Design the sheet that forms the sloping front and the roof of an operator's console. It is welded between two side cheeks, 604 apart.

In side view the front starts at the desk's rear edge, rises 420 while going back 160, and meets a level roof 300 deep. On the front go a controller (body 382 by 216, bezel 424 by 258, four M4 screws on 406 by 240, about 4 kg), six selector switches, a latching emergency stop with a 40 mm head, and a reset button. A signal lamp and a USB socket go on the roof. All the small units fit the standard 22.5 mm hole; selector heads are 29 across.

The operator wears gloves, and must hit the stop without looking for it. The air outside carries steel dust, so joints should be few. Once the case is closed, nobody can hold a nut behind the controller. We make 24 a year.

Front and roof are one sheet with a single bend, so no seam lies across the top where dust settles. It is 2 mm DC01, laser cut with all its openings and then folded, which needs no tool of its own at 24 a year.

The controller takes the middle of the front, 40 left of centre. Its opening is 384 by 218, 1 mm more than the body on each side. Four holes of 5.4 take pressed-in M4 nuts, so the bezel is screwed on from the front alone.

Moving the screen left frees a strip on the right for the stop button. Its head stands 46 clear of the bezel, with the reset 90 below it and nothing else nearby. The six selectors lie in a row above the screen at 53 pitch, which leaves 24 between heads for a gloved hand.

Lamp and USB socket sit on the front part of the roof. The edges of the sheet's outline are broken by 0.3 before painting. Those of the openings stay as the laser leaves them, as bezel, heads and nuts cover them.

The model, in OpenSCAD:

```openscad
// Console panel. The origin is the middle of the console's lower front edge:
// the desk's rear edge, where the panel starts, lies 190 behind it and 295 above it.
// x runs to the operator's right, y back and z up.

$fn = 96;

CONSOLE_W = 610;
CHEEK_T = 3;
SKIN_T = 2;
CONSOLE_D = 650;
CONSOLE_H = 715;
PANEL_FOOT = [190, 295];
PANEL_TOP = [350, CONSOLE_H];
SKIN_W = CONSOLE_W - 2 * CHEEK_T;
SCREEN_AT = [-40, 165];
SCREEN_CUTOUT = [384, 218];
BEZEL_SCREWS = [406, 240];
BUTTON_HOLE = 22.5;  // IEC 60947 panel hole
SELECTORS = [for (k = [0:5]) [-80 + 53 * k, 393]];
STOP_BUTTON_AT = [238, 250];
RESET_AT = [238, 160];
LAMP_AT = [0, 374];
USB_AT = [-223, 374];
CLINCH = 5.4;  // hole for a self-clinching nut M4
EDGE = 0.3;  // cut edges of large sheets and tubes that a hand meets are broken by so much
SIDES = [1, -1];

BEND_R = SKIN_T;  // inside the bend
SLOPE = PANEL_TOP - PANEL_FOOT;
SLOPE_ANGLE = atan2(SLOPE[1], SLOPE[0]);
SETBACK = (BEND_R + SKIN_T) * tan(SLOPE_ANGLE / 2);  // from the outer corner to the end of the bend
eps = 0.01;

// The corners of a rectangle.
function grid(size, about = [0, 0]) =
    [for (i = SIDES, j = SIDES) about + [i * size[0], j * size[1]] / 2];

// The outer face of the sloping sheet; its y runs uphill.
module on_panel() {
    translate([0, PANEL_FOOT[0], PANEL_FOOT[1]])
        rotate([SLOPE_ANGLE, 0, 0])
            children();
}

// Holes down through the sheet whose outer face is at z = 0.
module holes(d, spots) {
    for (spot = spots)
        translate([spot[0], spot[1], -SKIN_T - eps])
            cylinder(d = d, h = SKIN_T + 2 * eps);
}

module window(size, spot, r) {
    translate([spot[0], spot[1], -SKIN_T - eps])
        linear_extrude(SKIN_T + 2 * eps)
            offset(r = r)
                square(size - 2 * [r, r], center = true);
}

// Flat sheet from a bend at y = 0 to its free end at y = l, with broken edges.
module flat(l) {
    hull() {
        translate([-SKIN_W / 2, -eps, -SKIN_T + EDGE])
            cube([SKIN_W, l + eps, SKIN_T - 2 * EDGE]);
        translate([-SKIN_W / 2 + EDGE, -eps, -SKIN_T])
            cube([SKIN_W - 2 * EDGE, l + eps - EDGE, SKIN_T]);
    }
}

module bend() {
    translate([0, PANEL_TOP[0] + SETBACK, CONSOLE_H - BEND_R - SKIN_T])
        rotate([90, 0, 90])
            rotate([0, 0, 90])
                rotate_extrude(angle = SLOPE_ANGLE)
                    translate([BEND_R + SKIN_T / 2, 0])
                        hull() {
                            square([SKIN_T - 2 * EDGE, SKIN_W], center = true);
                            square([SKIN_T, SKIN_W - 2 * EDGE], center = true);
                        }
}

// Sheet folded along x.
module folded() {
    translate([0, PANEL_TOP[0] + SETBACK, CONSOLE_H])
        flat(CONSOLE_D - PANEL_TOP[0] - SETBACK);
    bend();
    on_panel()
        translate([0, norm(SLOPE) - SETBACK, 0])
            mirror([0, 1, 0])
                flat(norm(SLOPE) - SETBACK);
}

difference() {
    folded();
    on_panel() {
        window(SCREEN_CUTOUT, SCREEN_AT, 3);
        holes(CLINCH, grid(BEZEL_SCREWS, SCREEN_AT));
        holes(BUTTON_HOLE, concat(SELECTORS, [STOP_BUTTON_AT, RESET_AT]));
    }
    translate([0, 0, CONSOLE_H])
        holes(BUTTON_HOLE, [LAMP_AT, USB_AT]);
}
```
